We need the fixed housing of a robot joint reducer, 20,000 a year. Take z along the axis, zero at the middle of the gearing, positive toward the arm.

The robot's casting seats at z = -11 or z = 13, on a 160 h7 pilot on either side, with sixteen M8 screws on a 175 circle and one 9 mm pin hole half way between two of them. On the rear side an O-ring, 152 x 3.53, seals the 160 bore. Forty loose 6 mm pins lie half sunk on a 128 circle from z = -11 to 11. Bearing outer rings, 145 x 13, press in against both ends of the pin ring. A lip seal, 153 x 10, sits outside the front bearing. The arm sweeps past at z = 44.

The housing takes 2,058 N m from the pins and 1,666 N m of tilt. We have no profile grinder.

The housing joins a wide flange to a ring of fine grooves and must not crack in a shock, so I take ductile iron, sand cast in one piece.

The flange is 190 across, which gives a 13 mm M8 head its seat between the body and the rim. The wall is 7.5 thick round the bearings, 4.8 under the O-ring groove and 3.3 round the seal. The bearing seats are ground to 144.97, a 0.03 press, so the rings cannot shift when the tilt reverses.

Without a profile grinder, one broach cuts all forty grooves, and the seats are then ground on an arbor centred in those grooves. The pitch is therefore only as good as the broach. A 0.5 lead-in at the rear end of each groove lets the pins slide in.

The O-ring groove is 154.6 across, which squeezes the cord 23 %. Its edges are broken 0.3 to spare the ring. The front ends at z = 37, 7 clear of the arm.

CAD program (CadQuery, mm):

```python
"""Case."""

import math
import cadquery as cq

OUTPUT_Z = 44
LEAD_IN, SMALL_EDGE, ROOT_R = 0.5, 0.3, 0.4
MAIN_PRESS = 0.03
PINS = 40
PIN_CIRCLE = 128
GROOVE_D = 6
RING_Z = 11  # half the width of the pin ring
MAIN_D = 145
FLANGE_D, FLANGE_T = 190, 24
FLANGE_TOP_Z = OUTPUT_Z - 31
FLANGE_Z = FLANGE_TOP_Z - FLANGE_T
PILOT_D = 160  # h7, on both sides of the flange
PILOT_TOP_Z = FLANGE_TOP_Z + 12.5
BODY_D = PILOT_D - 0.4
CASE_TOP_Z = OUTPUT_Z - 7
SPIGOT_Z = FLANGE_Z - 13
CASE_EDGE, CASE_FILLET = 0.7, 1
BOLTS, BOLT_CIRCLE, BOLT_HOLE_D = 16, 175, 9  # ISO 273 medium for M8
CASE_PIN_ANGLE = -2.5 * 360 / BOLTS
ORING_GROOVE_D, ORING_GROOVE_W, ORING_Z = 154.6, 4.7, FLANGE_Z - 5.5
ORING_LOW_Z, ORING_HIGH_Z = ORING_Z - ORING_GROOVE_W / 2, ORING_Z + ORING_GROOVE_W / 2
SEAL_D = 153
SEAL_W = 10
SEAL_Z = CASE_TOP_Z - SMALL_EDGE - SEAL_W


def polar(radius, angle):
    return radius * math.cos(math.radians(angle)), radius * math.sin(math.radians(angle))


BOLT_SPOTS = [polar(BOLT_CIRCLE / 2, k * 360 / BOLTS) for k in range(BOLTS)]
CASE_PIN_SPOT = polar(BOLT_CIRCLE / 2, CASE_PIN_ANGLE)
PIN_SPOTS = [polar(PIN_CIRCLE / 2, k * 360 / PINS) for k in range(PINS)]


def section(*corners):
    """Half section of a round piece through corners (diameter, z); a third value is the corner's radius or, if negative, its chamfer."""
    points = [(d / 2, z) for d, z, *_ in corners]
    sketch = cq.Sketch().polygon(points + points[:1])
    for d, z, edge in (c for c in corners if len(c) == 3):
        corner = sketch.reset().vertices(cq.selectors.NearestToPointSelector((d / 2, z, 0)))
        sketch = corner.fillet(edge) if edge > 0 else corner.chamfer(-edge)
    return sketch.reset()


def turn(*corners):
    """A round piece about Z, from its half section."""
    return cq.Workplane("XZ").placeSketch(section(*corners)).revolve(360, (0, 0, 0), (0, 1, 0))


def through_hole(d, low, high, edge):
    """A bore with a lead-in at both mouths."""
    return turn((0, low), (d + 2 * edge, low), (d, low + edge), (d, high - edge), (d + 2 * edge, high), (0, high))


def spread(piece, spots):
    """Copies of a piece at all the spots."""
    return cq.Workplane("XY").pushPoints(spots).eachpoint(lambda loc: piece.val().moved(loc), True)


seat = MAIN_D - MAIN_PRESS
case = turn(
    (seat, SPIGOT_Z, -LEAD_IN), (PILOT_D, SPIGOT_Z, -CASE_EDGE),
    (PILOT_D, ORING_LOW_Z, -SMALL_EDGE), (ORING_GROOVE_D, ORING_LOW_Z),  # the groove's edges are broken, to spare the O-ring and the fitter's hand
    (ORING_GROOVE_D, ORING_HIGH_Z), (PILOT_D, ORING_HIGH_Z, -SMALL_EDGE),
    (PILOT_D, FLANGE_Z, CASE_FILLET), (FLANGE_D, FLANGE_Z, -CASE_EDGE), (FLANGE_D, FLANGE_TOP_Z, -CASE_EDGE),
    (PILOT_D, FLANGE_TOP_Z, CASE_FILLET), (PILOT_D, PILOT_TOP_Z), (BODY_D, PILOT_TOP_Z + LEAD_IN), (BODY_D, CASE_TOP_Z, -LEAD_IN),
    (SEAL_D, CASE_TOP_Z, -SMALL_EDGE), (SEAL_D, SEAL_Z, ROOT_R), (seat, SEAL_Z, -LEAD_IN),
    (seat, RING_Z, ROOT_R), (PIN_CIRCLE, RING_Z), (PIN_CIRCLE, -RING_Z), (seat, -RING_Z, ROOT_R))

bolt_hole = through_hole(BOLT_HOLE_D, FLANGE_Z, FLANGE_TOP_Z, SMALL_EDGE)
case = case.cut(spread(bolt_hole, [*BOLT_SPOTS, CASE_PIN_SPOT]))

# one broach cuts all the pin grooves, instead of a form wheel
groove = turn(
    (0, -RING_Z), (GROOVE_D + 2 * LEAD_IN, -RING_Z), (GROOVE_D, -RING_Z + LEAD_IN),  # the pins' lead-in
    (GROOVE_D, RING_Z), (0, RING_Z))
case = case.cut(spread(groove, PIN_SPOTS))

result = case
```
